We need the axles of a small welding carriage: two in each, 600 a year. Measure everything from the carriage's middle. Each axle turns in two 6000 bearings (10 x 26 x 8) whose inner faces lie at ±55 mm. Outside them sit wheel hubs with a 10 mm bore, from ±63 out; each is held by an M5 screw whose washer bears on the hub at ±91.5, and driven by a 3 x 3 x 8 key centred at ±73. A chain sprocket with a 12 mm bore is cross-pinned with a 3 mm pin at +49; its chain runs at +42, on a 28.5 mm pitch circle.

Only one of the two axles also carries a gear, with a 12 mm bore and a 4 x 4 x 14 key centred at +21. It brings in up to 5 N·m, by 20° teeth on a 32 mm pitch circle, with their middle at +25. A wheel takes up to 200 N, in the middle of its tread at ±83, and 2 N·m. Expect fume, grinding dust and damp workshops.

Front and rear axle can be one piece if both get the gear's key seat; on the front one it stays empty. That saves a second part for one short milling cut.

The middle is 12 mm, for sprocket and gear. It steps down at ±55 to 10 mm, and these shoulders locate the bearings. The bearing seats are ground to k5, the wheel seats 0.02 under size so that the hubs slide on. The wheel's load bends the axle with 200 N x 24 mm = 4.8 N·m at the bearing's middle, which gives 49 MPa in 10 mm. The worst bending is under the gear. Its teeth push with 5 N·m / 16 mm = 313 N, or 333 N with their 20° angle, which makes 333 N x 34 mm x 84 mm / 118 mm = 8.1 N·m between the bearings' middles. The chain, with up to 4 N·m for the other axle's two wheels, pulls with 280 N and adds 3.4 N·m there. Even if these and the wheels' 4.8 N·m all lay in one plane, the 16.3 N·m would give 123 MPa in 12 mm with the key seat cut. Type 303 stainless yields at about 240 MPa. But the axle turns under its load, so the bending reverses with every turn, and fatigue at the key seat decides. The full 12 mm would see 96 MPa, which an end-milled seat in soft steel raises 1.6-fold, to 154 MPa. Type 303 endures about 240 MPa when polished and some 190 MPa as milled, so it carries that; it also turns well and needs no coating beyond passivation.

The ends stop at ±90, 1.5 mm short of the washers, so the screws clamp the hubs and not the axle. Each end is tapped M5, 12 deep. Both ends are turned in a collet, then the key seats and the pin hole are milled, and all seats are ground between centres in one go. With only a 0.3 mm lead-in, the M5 holes would let the centres bear on nothing but the thread's edge. So each hole's mouth has a 60° countersink, 7 mm wide, which gives them a seat 1 mm wide all round and leaves 10.3 mm of thread.

The model, in build123d:

```python
"""Axle. Along z, with both bearing seats k5. Front and rear are one piece"""

import math
from collections import namedtuple
from build123d import *

UP = (0, 0, 1)
RIGHT = (1, 0, 0)
SIDES = (-1, 1)
PITCH = {3: 0.5, 4: 0.7, 5: 0.8, 6: 1, 8: 1.25}
LEAD_IN = 0.3
DRILL_POINT = 140
REAM_STOCK = 0.2
SLIP = 0.02
Holes = namedtuple("Holes", "kind d depth out at through bore pitch sink", defaults=(False, None, None, None))


def tan(degrees):
    return math.tan(math.radians(degrees))


CHAIN_X = 42
SPROCKET_PIN_D = 3
SPROCKET_PIN_X = CHAIN_X + 7
BEARING_BORE = 10
BEARING_W = 8
BEARING_X = 55
CIRCLIP_X = BEARING_X + BEARING_W
AXLE_D, AXLE_END = 12, 90
CENTRE_D = 7  # 60 degree seats for the grinder's centres, in the mouths of the M5 holes
WHEEL_KEY, WHEEL_KEY_L, WHEEL_KEY_X, WHEEL_KEY_SEAT = 3, 8, 73, 1.8  # DIN 6885 A
GEAR_KEY, GEAR_KEY_L, GEAR_KEY_X, GEAR_KEY_SEAT = 4, 14, 21, 2.5  # DIN 6885 A
KEY_GRIP = 0.02  # the seats are P9
KEY_SEATS = [(s * WHEEL_KEY_X, WHEEL_KEY, WHEEL_KEY_L, BEARING_BORE / 2, WHEEL_KEY_SEAT)
             for s in SIDES] + [(GEAR_KEY_X, GEAR_KEY, GEAR_KEY_L, AXLE_D / 2, GEAR_KEY_SEAT)]
AXLE_TAPS = {s: Holes("tap", 5, 12, (0, 0, s), [(0, 0, s * AXLE_END)]) for s in SIDES}
AXLE_PIN = Holes("drill", SPROCKET_PIN_D, AXLE_D, RIGHT, [(AXLE_D / 2, 0, SPROCKET_PIN_X)], True)


def at(point, out=UP, side=None):
    """The place whose z points along out, and whose x along side."""
    return Plane(point, x_dir=side, z_dir=out).location


def core_d(holes):
    return {"tap": holes.d - (holes.pitch or PITCH.get(holes.d, 0)), "ream": round(holes.d - REAM_STOCK, 1), "drill": holes.d}[holes.kind]


def core_depth(holes):
    """How deep the drill's full diameter goes in a blind hole."""
    return holes.depth + {"tap": 2 * (holes.pitch or PITCH.get(holes.d, 0)), "ream": 1, "drill": 0}[holes.kind]


def turned(*outline):
    """The solid that an outline of (radius, z) sweeps about z."""
    with BuildPart() as part:
        with BuildSketch(Plane.XZ):
            Polygon(*outline, align=None)
        revolve(axis=Axis.Z)
    return part.part


def drill(*groups, lead_in=LEAD_IN, tip=DRILL_POINT):
    """Cuts groups of holes out of the part that is being built."""
    for holes in groups:
        r, core, top = holes.d / 2, core_d(holes) / 2, -holes.bore[1] if holes.bore else 0
        outline = [(0, 1), (holes.bore[0] / 2, 1), (holes.bore[0] / 2, top)] if holes.bore else [(0, 0)]
        cone = holes.sink / 2 - r if holes.sink else lead_in * (holes.kind != "drill")
        outline += [(r + cone, top), (r, top - cone)] if cone else [(r, top)]
        outline += [(r, -holes.depth)]
        if not holes.through and core < r:
            outline += [(core, -holes.depth), (core, -core_depth(holes))]
        outline += [(0, -holes.depth if holes.through else -core_depth(holes) - core / tan(tip / 2))]
        shape = turned(*outline)
        with Locations([at(point, holes.out) for point in holes.at]):
            add(shape, mode=Mode.SUBTRACT)


seat, wheel, middle = BEARING_BORE / 2, (BEARING_BORE - SLIP) / 2, (AXLE_D - SLIP) / 2
half = [(middle, BEARING_X - 0.3), (middle - 0.3, BEARING_X), (seat, BEARING_X), (seat, CIRCLIP_X), (wheel, CIRCLIP_X + 1),
        (wheel, AXLE_END - 0.5), (wheel - 0.5, AXLE_END), (CENTRE_D / 2, AXLE_END), (0, AXLE_END - CENTRE_D / 2 / tan(30))]
with BuildPart() as part:
    add(turned(*[(r, -z) for r, z in half[::-1]], *half))
    for z, width, length, top, depth in KEY_SEATS:
        with BuildSketch(Plane((top - depth, 0, z), x_dir=UP, z_dir=RIGHT)):
            SlotOverall(length, width - KEY_GRIP)
        extrude(amount=depth, mode=Mode.SUBTRACT)
    drill(*AXLE_TAPS.values(), AXLE_PIN)

result = part.part
```
